Carries the two pulleys between the stages of a robot's roll drive. Datum: heights along the shaft from the arm's underside.
- Bearings in a housing: 12 x 32 x 10 mm from z -4 to 6, and 12 x 28 x 8 mm from z 20 to 28. Both are pressed on from above.
- Pinion: bore 10 mm, 3 mm keyway, from z -29 to -5.
- Wheel: bore 10 mm, 3 mm keyway, from z 30.6 to 55.4.
- Torque 5.1 N m at peak, reversing; about 1000 rpm.
- The pinion's belt pulls sideways with up to 550 N at z -17.
- The shaft must not creep through its bearings either way.
- 400 a year, dry and dust-free under a cover.

The pinion overhangs its bearing, so bending beside it sets the strength. At the step below the bearing, 550 N x 12 mm gives 6.6 N m. On 10 mm diameter that is 67 MPa, with 26 MPa of torsion. C45 carries this without hardening.

The shaft is turned, 84.4 mm long, with ends of 10 mm and a journal of 12.01 mm that grips both inner rings. A collar, 16 mm across and 1 mm thick, separates the pinion from the lower bearing. The bearings go on from the other end, the lower one up to this collar. A groove above the upper bearing takes a retaining ring, so the shaft is held both ways.

The journal runs on to z 30.6, and its step seats the wheel. Each end has a round-ended key slot, 3 x 14 mm and 1.8 mm deep. Both face the same way, so they are milled in one setting.

CAD program (FreeCAD, mm):

```python
"""Idler shaft."""

import FreeCAD as App
import Part
from FreeCAD import Vector

LEAD_IN = 0.5  # chamfer on seats and spigots
FRAME_LOW = 511
SNUG = 0.01
CLIP_12 = (11.5, 1, 1.1, 17)
IDLER_BEARING = (12, 28, 8, 17.1)
ROLL_BELT = dict(face=21.6, z=494)
MOTOR_BELT = dict(face=16.4, z=551)
PULLEY_FLANGE, PULLEY_HUB = 1.2, 6
IDLER_D = 38
IDLER_SPAN = (507, 539)
IDLER_END, IDLER_COLLAR, IDLER_KEY = 10, (16, 1), (3, 14, 1.8)


def contour(rows):
    """Rows of diameter, z and chamfer, as the corners of a turned contour."""
    points = []
    for k, (d, z, *c) in enumerate(rows):
        if not c or not c[0]:
            points.append((d, z))
            continue
        for other in (rows[k - 1], rows[(k + 1) % len(rows)]):
            way = Vector((other[0] - d) / 2, other[1] - z, 0)
            way.normalize()
            points.append((d + 2 * c[0] * way.x, z + c[0] * way.y))
    return points


def half_section(rows):
    """The face that is turned about z, from rows of diameter, z and chamfer."""
    points = [Vector(d / 2, 0, z) for d, z in contour(rows)]
    return Part.Face(Part.makePolygon(points + [points[0]]))


def ring(bore, outside, z0, z1):
    base = Vector(0, 0, z0)
    return Part.makeCylinder(outside / 2, z1 - z0, base).cut(Part.makeCylinder(bore / 2, z1 - z0, base))


def key_slot(x, z):
    """An upright round-ended slot, cut outwards from its floor at x."""
    width, length = IDLER_KEY[:2]
    r, h = width / 2, (length - width) / 2
    a, b = Vector(x, -r, z - h), Vector(x, r, z - h)
    c, d = Vector(x, r, z + h), Vector(x, -r, z + h)
    edges = [
        Part.Arc(a, Vector(x, 0, z - h - r), b).toShape(),
        Part.LineSegment(b, c).toShape(),
        Part.Arc(c, Vector(x, 0, z + h + r), d).toShape(),
        Part.LineSegment(d, a).toShape(),
    ]
    return Part.Face(Part.Wire(edges)).extrude(Vector(width, 0, 0))


def flange_top(belt):
    return belt["face"] / 2 + PULLEY_FLANGE


IDLER_LOW, IDLER_TOP = [z - FRAME_LOW for z in IDLER_SPAN]  # from the frame's underside
IDLER_JOURNAL = IDLER_BEARING[0] + SNUG
PINION_Z, WHEEL_Z = ROLL_BELT["z"] - FRAME_LOW, MOTOR_BELT["z"] - FRAME_LOW
IDLER_ENDS = (PINION_Z - flange_top(ROLL_BELT), WHEEL_Z + flange_top(MOTOR_BELT) + PULLEY_HUB)
IDLER_STEPS = (IDLER_LOW - IDLER_COLLAR[1], WHEEL_Z - flange_top(MOTOR_BELT))
IDLER_PROFILE = [(IDLER_END, IDLER_ENDS[0], LEAD_IN), (IDLER_END, IDLER_STEPS[0]), (IDLER_COLLAR[0], IDLER_STEPS[0]), (IDLER_COLLAR[0], IDLER_LOW), (IDLER_JOURNAL, IDLER_LOW),
                 (IDLER_JOURNAL, IDLER_STEPS[1], 0.3), (IDLER_END, IDLER_STEPS[1]), (IDLER_END, IDLER_ENDS[1], LEAD_IN)]
IDLER_KEYS = (PINION_Z, IDLER_ENDS[1] - IDLER_KEY[1] / 2 - 1)

section = half_section([(0, IDLER_ENDS[0]), *IDLER_PROFILE, (0, IDLER_ENDS[1])])
shaft = section.revolve(Vector(0, 0, 0), Vector(0, 0, 1), 360)
shaft = shaft.cut(ring(CLIP_12[0], IDLER_D, IDLER_TOP, IDLER_TOP + CLIP_12[2]))
for z in IDLER_KEYS:
    shaft = shaft.cut(key_slot(IDLER_END / 2 - IDLER_KEY[2], z))

result = shaft
Part.show(result)
```
